A ball-lock bolt fastens accessories to a welding table from above. This part, turned by hand, drives three 12 mm balls out through the bolt's tubular body. Depths run from the body's upper end.

- Body: 18.5 mm bore to 20 mm deep, M16 x 2 thread from 20 to 47 mm, then a 14 mm bore to 67 mm. It enters from there.
- Balls: centres 55.1 mm deep, 120° apart, 7.6 mm from the axis when released and 11.6 mm at full spread. 
- Retention: a 4 mm pin, fitted afterwards from one side, lies 6 mm deep with its tip 7 mm from the axis. It stops the part at release.
- Torque: 2 Nm from a 100 N hand force.
- Thrust on the balls: up to 1250 N, held when let go.
- Surroundings: spatter and grinding dust.
- Quantity: 2400 a year.

The balls must move out 4 mm. A cone that grows 1 mm in radius for every 2 mm of length does this in an 8 mm stroke, four turns of the M16 x 2 thread. It tapers from 13 to 4 mm over 9 mm. The 13 mm stem behind it passes through the body's thread.

The part is turned from 42CrMo4. Each ball touches the cone at a point with about 1250 / (3 x sin 26.6°) = 930 N, so the cone is induction hardened against dents.

The head is 40 mm across, because 2 Nm from 100 N needs a 20 mm radius. On a plain rim a greasy glove can slip short of 2 Nm, so the rim is diamond knurled between its chamfers, at 1 mm pitch and 40 mm over the crests. The program draws the knurl plain and calls for it in a comment. The head has a 10 mm hexagon socket. Released, it stands 8 mm off the body, so it meets the body at full spread.

An 18 mm land overlaps the pin's tip by 2 mm and stops the screw coming out.  The thread's lead angle is only 2.5°, so friction holds the setting.

The part in CadQuery (millimetres):

```python
"""Bolt screw. Its cone drives the balls out; a pin in its neck keeps it in the body.

It is drawn standing on its head: z runs from the head's outer face towards the cone.
At release the body's upper end lies at z = 28.
"""

import cadquery as cq

PLATE = 15
THREAD = 16
ROOT = 13
RELIEF = 4
GRIP_D = 40  # over the crests: the rim is diamond knurled, 1 mm pitch, and drawn plain
GRIP_H = 20
SHOULDER = 50
BALL_Z = SHOULDER + 2 * PLATE + 3.1  # height of the balls' centres at release
NOSE, CONE_LOW, CONE_TOP = 4, BALL_Z - 11.2, BALL_Z - 2.2
NECK_LOW, LAND_D, LAND_LOW, LAND_TOP, THREAD_TOP = 22, 18, 36, 39, 63
KEY, KEY_DEPTH, KEY_PILOT = 10, 10, (10.2, 12)  # hexagon key 10

r, root, grip, land = THREAD / 2, ROOT / 2, GRIP_D / 2, LAND_D / 2
body = (
    cq.Workplane("XZ")
    .polyline([
        (0, 0), (grip - 1, 0), (grip, 1), (grip, GRIP_H - 1), (grip - 1, GRIP_H), (land, GRIP_H),
        (land, NECK_LOW), (root, NECK_LOW), (root, LAND_LOW), (land, LAND_LOW), (land, LAND_TOP),
        (root, LAND_TOP), (root, LAND_TOP + RELIEF), (r, LAND_TOP + RELIEF), (r, THREAD_TOP - r + root),
        (root, THREAD_TOP), (root, CONE_LOW), (NOSE / 2, CONE_TOP), (0, CONE_TOP),
    ])
    .close()
    .revolve(360, (0, 0), (0, 1))
)
key = (
    cq.Workplane("XY")
    .polygon(6, KEY, circumscribed=True)
    .extrude(KEY_DEPTH)
    .rotate((0, 0, 0), (0, 0, 1), 30)
)
pilot = cq.Workplane("XY").circle(KEY_PILOT[0] / 2).extrude(KEY_PILOT[1])

result = body.cut(key).cut(pilot)
```
